Each rear wheel of a delivery robot hangs on a trailing arm inside the chassis. We build 100 arms a year.

Datum is the pivot axis. A 60 mm bearing sleeve, 20 mm where it meets the arm, is the pivot. The wheel's fixed axle sits 90 mm behind it, with an 18 mm seat, a 1 mm fillet at its shoulder and a screw and washer from the inner side. The wheel must rise 20 degrees and drop 6.

The chassis floor is 27.7 mm below the pivot. On it stand a bump stop, 30 mm across and 40 high, 90 mm ahead and 4.5 mm inboard of the arm's middle, which may be squashed by 18 mm and no more, and then gives 900 N; and a droop buffer, 15 across and 10 high, 39.5 mm behind. A coil spring presses down 72 mm behind the pivot; its guide has a 6 mm spigot.

After a fall off a kerb the wheel pushes up with 1.1 kN, as far as 118 mm outside the arm's middle.

Twist governs: 1.1 kN x 118 mm is 130 N m along the arm. A bar of 25.4 x 19.05 mm carries it at about 63 MPa in shear, which 6061-T6 bears easily. At 100 a year I mill the arm from plate. The outline and both bores come from one set-up, which keeps wheel axle and pivot parallel.

Both bores keep 6 mm of metal round them. The axle's bore is chamfered by 1 mm to clear the fillet at the axle's shoulder.

Ahead of the pivot the tail points up by 20 degrees. At full bump it therefore lies level over the bump stop. A heel, 44 mm ahead of the pivot, then meets the floor, so the stop is never crushed beyond 18 mm. On the bare stop, a tail 19.05 mm wide covers only about 70% of the face, which by area gives some 630 N instead of 900 at 18 mm. Stop and spring then take 5.7 + 4.1 = 9.8 J, short of the fall's 11 J, and the heel lands hard. So I ask the chassis's designer to bond a 3 mm aluminium disc, 30 mm across, on top of each stop. It presses the stop's whole face, and stop and spring take 8.1 + 4.1 = 12.2 J. The tail leaves room for it: at full bump its underside is 25 mm above the floor, for 22 mm of squashed stop and 3 mm of disc. Without the disc this tail squashes the stop by only 15 mm, to some 525 N, and stop and spring take just 3.9 + 4.1 = 8.0 J, so the arm mustn't be fitted until the disc is on. On droop the arm's plain underside lands on the buffer.

A blind 6 mm hole on top locates the spring guide. Inside corners are blended to 7 mm.

CAD program (CadQuery, mm):

```python
"""Swing arm."""

import cadquery as cq

WHEEL_R = 100
SWING_REACH = 90
SWING_TAIL = 90
SWING_H = 25.4
SWING_T = 19.05
SWING_BOSS_R = 16
SWING_EYE_R = 15
SWING_BUMP = 20
BUMP_STOP, BUMP_SQUASH, TAIL_H, HEEL_X, SWING_BLEND = (30, 40, 8), 18, 14, 44, 7  # spring and bump stop take 12 J before the heel lands, as a disc presses the stop's whole face; a laden fall off a 100 mm kerb brings 11
BUMP_DISC = 3  # thickness of the aluminium disc bonded on top of the bump stop
SLEEVE_SEAT = 20
SPRING_ARM = 72
GUIDE_SPIGOT = 6
AXLE_SEAT = 18
AXLE_CHAMFER = 1
PAN_T = 2.28
FLOOR_Z = 70
FLOOR_TOP = FLOOR_Z + PAN_T


def slot(length, height, center, angle=0):
    return cq.Workplane("XY").center(*center).slot2D(length, height, angle).extrude(SWING_T / 2, both=True)


def disc(r, x=0):
    return cq.Workplane("XY").center(x, 0).circle(r).extrude(SWING_T / 2, both=True)


def swing_blank():
    """At full bump its tail lies level on the squashed bump stop's disc, and its heel stands on the pan's floor."""
    floor = FLOOR_TOP - WHEEL_R
    tail, end = floor + BUMP_STOP[1] - BUMP_SQUASH + BUMP_DISC + TAIL_H / 2, SWING_TAIL + BUMP_STOP[0] / 2 - 3

    # boss, tail and heel, drawn level as at full bump, with their inner corners blended
    rear = (
        disc(SWING_BOSS_R)
        .union(slot(end + TAIL_H, TAIL_H, (-end / 2, tail)))
        .union(slot(tail + 5 - floor, TAIL_H, (-HEEL_X, (floor + tail + 5) / 2), 90))
        .edges("|Z")
        .edges(cq.selectors.BoxSelector((-HEEL_X - TAIL_H, tail - TAIL_H, -1), (-5, tail + TAIL_H, 1)))
        .fillet(SWING_BLEND)
        .rotate((0, 0, 0), (0, 0, 1), -SWING_BUMP)
    )

    # arm and axle eye
    return (
        rear.union(slot(SWING_REACH + SWING_H, SWING_H, (SWING_REACH / 2, 0)))
        .union(disc(SWING_EYE_R, SWING_REACH))
        .edges("|Z")
        .edges(cq.selectors.BoxSelector((5, -SWING_H, -1), (SWING_REACH - 5, SWING_H, 1)))
        .fillet(SWING_BLEND)
    )


arm = (
    swing_blank()
    .faces(">Z")
    .workplane(origin=(0, 0, 0))
    .hole(SLEEVE_SEAT)
    .pushPoints([(SWING_REACH, 0)])
    .hole(AXLE_SEAT)
)
arm = (
    arm.edges()
    .filter(lambda e: e.geomType() == "CIRCLE" and abs(e.radius() - AXLE_SEAT / 2) < 0.01)
    .chamfer(AXLE_CHAMFER)
)
spigot = cq.Workplane("XZ", origin=(SPRING_ARM, SWING_H / 2, 0)).circle(GUIDE_SPIGOT / 2).extrude(6)

result = arm.cut(spigot)
```
